Design the fixed arm of a hand crimper for modular plugs: 50,000 a year, stored damp. Datum: hinge axis, x to the hand, y to the moving arm, z from mid-width; positions x/y in mm.

Inside lie a nest block 12.2 wide and the moving arm, 12 wide. Pins cross at 0/0 (diameter 5.88), 6.7/−5.8 (3.9) and 88.5/−14.6 (3); rivets at 15.5/−14.6 and 38.6/−14.6 (4) and 4.2/−16.4 (3.9, rear tail 2.9).

Keep clear in front: plugs at x 13.8–38.4 above y −7.5, their 6 mm latches to −10.6 at x 19.7 and 33.5, a 5.6 mm screw head at 51.3/−6.4. Behind: the block above −9.9 at x 12.1–39.3 and above −4.8 at x 42.8–58.7, and the 5.3 mm wide latch room of a plug that enters from behind, to −10.6 at x 33.5.

A 5.3 mm cable rests at x 66; a blade at z 6–6.8 stops at y 0.5 and must score it 0.5 deep. A grip with side windows at 100/−15.2 snaps on from x 83.

Loads: 300 N at x 145, 2,140 N at x 20.

The arm has to wrap a 12.2 mm block and carry a bending load, so it is a U of 1.5 mm C45 sheet with its spine on the side away from the moving arm. A progressive die pierces, notches and folds it. It is then hardened for the 2,140 N, and blackened. The pin holes are sized in line after folding, so both walls agree.

The front and rear walls have different edges, since plugs and screw head need room in front and the block stands out behind. The front wall's two notches have their hinge-side corners at 16.3/−11.5 and 30.2/−11, each with only R0.8. Larger ones, R3.6 at 17.2/−11.5 and R2.2 at 31/−10.8, would stand 0.7 mm into the latch at x 19.7 and 0.8 mm into the one at x 33.5. The second notch goes down to y = −11 over its whole width, because at −10.8 its R4.3 corner on the hand's side would still touch the latch. The nest plate, riveted on the front of this wall, still stands in both latches, by 0.2 and 0.8 mm. Its designer is asked for the same corners and depth, or the plugs will still catch. The cheeks round the hinge run into the spine with R2.5, because a sharp corner there would concentrate the load.

The cable's cradle is part of the front wall. Left flat, that wall would lie in the blade's plane. It is cranked in by 2 mm and passes 0.4 mm behind the blade. The cradle's floor at y = −4.3 leaves 4.8 mm under the edge, which scores a 5.3 mm cable 0.5 mm deep.

A barb lanced from each wall catches in the grip's window.

CAD program (CadQuery, mm):

```python
"""Nest arm."""

from math import cos, radians, sin, sqrt, tan

import cadquery as cq

PLAY = 0.1  # comes off the pins
SHEET, BEND = 1.5, 2.25
PUNCH_HALF = 6  # half the moving arm's width over its walls
BLOCK_HALF = PUNCH_HALF + PLAY  # the block fills the nest arm, so that its rivets clamp solid
NEST_HALF = BLOCK_HALF + SHEET
SPINE, SPINE_START, SPINE_R = 24, 12.7, 2.5  # SPINE_R blends the cheeks into the spine
FOLD = SPINE - BEND - SHEET  # the walls are flat up to here
NEUTRAL = BEND + 0.43 * SHEET
NOSE, NOSE_R, CHEEK = 7.5, 14, 21.8  # CHEEK is measured round the bend
TANG_END = 160
TAPER = 6.2  # degrees, of the inner edges of tangs and grips
GRIP_CORNER, GRIP_LIP = (83, 5.8), 1.9
PIVOT_D, PIN_D, TAIL_D, DOWEL_HOLE = 6, 4, 3, 3.05  # holes
STOP_PIN, NOSE_RIVET = (6.7, -5.8), (4.2, -16.4)
NEST_RIVETS = [(15.5, -14.6), (38.6, -14.6)]
RIVET_D = 4  # their shanks
RACK_PIN = (88.5, -14.6)
TANG_EDGE, CRANK, CRANK_FLAT = -10.2, 35, 1.6  # the cradle is cranked in from the tang's edge
CRADLE_X, CRADLE_W = 63, 7.4
FLOOR = -7.5
LOWER_BLADE = dict(at=(51.3, -6.4), length=14.8, edge=5.7, back=3.8, pegs=0)  # its back stands on a ledge of the block
ANVIL_LOW = -4.8
ANVIL_X = (42.8, 58.7)
BARB, BARB_L, BARB_W, BARB_RISE = (100, 15.2), 4, 3.2, 10  # lanced from each tang wall: they sink into the skin that fills a window of the core, and catch on its edge


def inner_edge(x, inset=0):
    return GRIP_CORNER[1] + (x - GRIP_CORNER[0]) * tan(radians(TAPER)) + inset


def tang(y):
    """The corners that end a wall whose inner edge runs at y."""
    side = 1 if y > 0 else -1
    knee = GRIP_CORNER[0] + (abs(y) - inner_edge(GRIP_CORNER[0], GRIP_LIP)) / tan(radians(TAPER))
    return [(knee, y, 20), (TANG_END, side * inner_edge(TANG_END, GRIP_LIP), 1.5)]


SILL = FLOOR - 0.15  # flush with the mouths of the nests' drafted floors
NEST_NOSE = [(-NOSE, NOSE, 7.4), (6.1, NOSE, 7.4), (7.9, -0.8, 1)]
# The small corners at 16.3 and 30.2 clear the plugs' latches
FRONT_8P = [(13.4, -0.8, 1), (13.4, SILL, 0.5), (16.3, SILL, 1), (16.3, -11.5, 0.8), (24.3, -11.5, 2.5), (26.6, SILL, 1.5)]
FRONT_6P = [(30.2, SILL, 0.7), (30.2, -11, 0.8), (39.4, -11, 4.3), (39.4, -0.8, 1), (43, -0.8, 1), (43.9, -2.3, 0.8)]
REAR_WINDOWS = [(12, -0.8, 1), (12, -10.1, 2), (27, -10.1, 2), (30, -10.8, 2), (39.4, -10.8, 4.3), (39.4, -0.8, 1),
                (ANVIL_X[0] - 0.2, -0.8, 1), (ANVIL_X[0] - 0.2, ANVIL_LOW, 0.8), (ANVIL_X[1] + 0.2, ANVIL_LOW, 0.8), (ANVIL_X[1] + 0.2, 0, 0.8)]
SCREW_NOTCH = [(LOWER_BLADE["at"][0] + dx, y, r) for dx, y, r in [(-3.5, -2.3, 1), (-3.5, -9.9, 3.4), (3.5, -9.9, 3.4), (3.5, -2.3, 1)]]
NEST_EAR = [(61.2, 0, 0.8), (61.2, TANG_EDGE, 0.8)]
CRADLE = [(CRADLE_X, -3.3, 0.3), (CRADLE_X + 1.4, -4.3, 2.5), (CRADLE_X + 5.4, -4.3, 3), (CRADLE_X + 5.6, 0, 0.8), (CRADLE_X + CRADLE_W, 0, 0.8)]
NEST_FRONT = [*NEST_NOSE, *FRONT_8P, *FRONT_6P, *SCREW_NOTCH, (58.3, -2.3, 0.8), (58.7, 0, 0.8), *NEST_EAR, *tang(TANG_EDGE)]
NEST_REAR = [*NEST_NOSE, *REAR_WINDOWS, *NEST_EAR, *tang(TANG_EDGE)]


def outline(corners):
    """A sketch through corners (x, y, radius)."""
    sketch = cq.Sketch().face(cq.Wire.makePolygon([cq.Vector(x, y, 0) for x, y, _ in corners], close=True))
    for x, y, radius in corners:
        if radius:
            sketch = sketch.reset().vertices(cq.selectors.NearestToPointSelector((x, y, 0))).fillet(radius)
    return sketch.reset()


def channel(half, back, mouth, t, r):
    """Section (y, z) of a folded U."""
    inside = back - t * (1 if back > mouth else -1)
    return outline([(mouth, half, 0), (back, half, r + t), (back, -half, r + t), (mouth, -half, 0),
                    (mouth, t - half, 0), (inside, t - half, r), (inside, half - t, r), (mouth, half - t, 0)])


def nose_cut(x, half, side):
    """What the nose's outline takes out of the fold at x."""
    rise = sqrt(NOSE_R**2 - min(x + NOSE - NOSE_R, 0) ** 2) - NOSE_R + CHEEK - FOLD
    y, z, a = FOLD, half - BEND - SHEET, rise / NEUTRAL
    corners = [(y + sin(a), z + cos(a)), (y + 5 * sin(a), z + 5 * cos(a)), (y + 6, z + 5 * cos(a))]
    points = [cq.Vector(x, side * y, up * z) for up in (1, -1) for y, z in corners[::up]]
    # clean joins the edges that lie in one line where the cut begins
    return cq.Face.makeFromWires(cq.Wire.makePolygon(points, close=True)).clean().outerWire()


def folded_arm(half, side, front, rear):
    """A U with its spine on that side of the pivot, and two walls with these edges."""
    level = NOSE_R - NOSE  # from here on the cheek's edge is straight
    start = level - sqrt(NOSE_R**2 - (NOSE_R - CHEEK + FOLD) ** 2)
    arm = (
        cq.Workplane("YZ", origin=(start, 0, 0))
        .placeSketch(channel(half, side * SPINE, side * (FOLD - 1), SHEET, BEND))
        .extrude(TANG_END - start)
        .cut(cq.Solid.makeLoft([nose_cut(start + (level - start) * k / 4, half, side) for k in range(5)]))
        .cut(cq.Solid.extrudeLinear(nose_cut(level, half, side), [], cq.Vector(SPINE_START - level, 0, 0)))
    )
    arm = (
        arm.edges("%LINE and (not |Z)")
        .filter(lambda e: abs(e.Center().x - SPINE_START) < PLAY)
        .fillet(SPINE_R)
    )
    flat = cq.Workplane("XY").box(400, 2 * FOLD, 4 * half)
    for z, edge in ((half - SHEET, front), (-half, rear)):
        wall = (
            cq.Workplane("XY", origin=(0, 0, z))
            .placeSketch(outline([(TANG_END, side * CHEEK, 0), (-NOSE, side * CHEEK, NOSE_R), *edge]))
            .extrude(SHEET)
        )
        arm = arm.union(wall.intersect(flat))
    root, high = BARB[0] + BARB_L / 2, BARB_L * sin(radians(BARB_RISE))

    def barb(z, way):
        return (
            cq.Workplane("XZ", origin=(0, side * BARB[1], 0))
            .polyline([(root, way * z), (root - BARB_L, way * z), (root - BARB_L, way * (z + high))])
            .close()
            .extrude(BARB_W / 2, both=True)
        )

    for way in (1, -1):
        arm = arm.union(barb(half, way)).cut(barb(half - SHEET, way))
    return arm


def crank_section():
    """Section (y, z) of the cradle's crank."""
    a, inner, outer = radians(CRANK), BEND, BEND + SHEET
    run = (inner + outer) * tan(a / 2) + CRANK_FLAT
    top = (TANG_EDGE + outer * tan(a / 2), NEST_HALF)
    under = (TANG_EDGE + inner * tan(a / 2), NEST_HALF - SHEET)
    dy, dz = run * cos(a), -run * sin(a)
    return outline([(TANG_EDGE - 1, top[1], 0), (*top, outer), (top[0] + dy, top[1] + dz, inner), (1, top[1] + dz, 0),
                    (1, under[1] + dz, 0), (under[0] + dy, under[1] + dz, outer), (*under, inner), (TANG_EDGE - 1, under[1], 0)])


cradle = (
    cq.Workplane("YZ", origin=(CRADLE_X, 0, 0))
    .placeSketch(crank_section())
    .extrude(CRADLE_W)
    .intersect(
        cq.Workplane("XY")
        .placeSketch(outline([(CRADLE_X, -12, 0), *CRADLE, (CRADLE_X + CRADLE_W, -12, 0)]))
        .extrude(NEST_HALF + 1, both=True)
    )
)
arm = folded_arm(NEST_HALF, -1, NEST_FRONT, NEST_REAR).union(cradle)
for at, d in [((0, 0), PIVOT_D), (STOP_PIN, PIN_D), (RACK_PIN, DOWEL_HOLE), (NOSE_RIVET, TAIL_D), *[(p, RIVET_D) for p in NEST_RIVETS]]:
    arm = arm.cut(cq.Workplane("XY").moveTo(*at).circle(d / 2).extrude(2 * NEST_HALF, both=True))
arm = arm.cut(
    cq.Workplane("XY", origin=(0, 0, NEST_HALF)).moveTo(*NOSE_RIVET).circle(PIN_D / 2).extrude(-(SHEET + 1))
)

result = arm
```
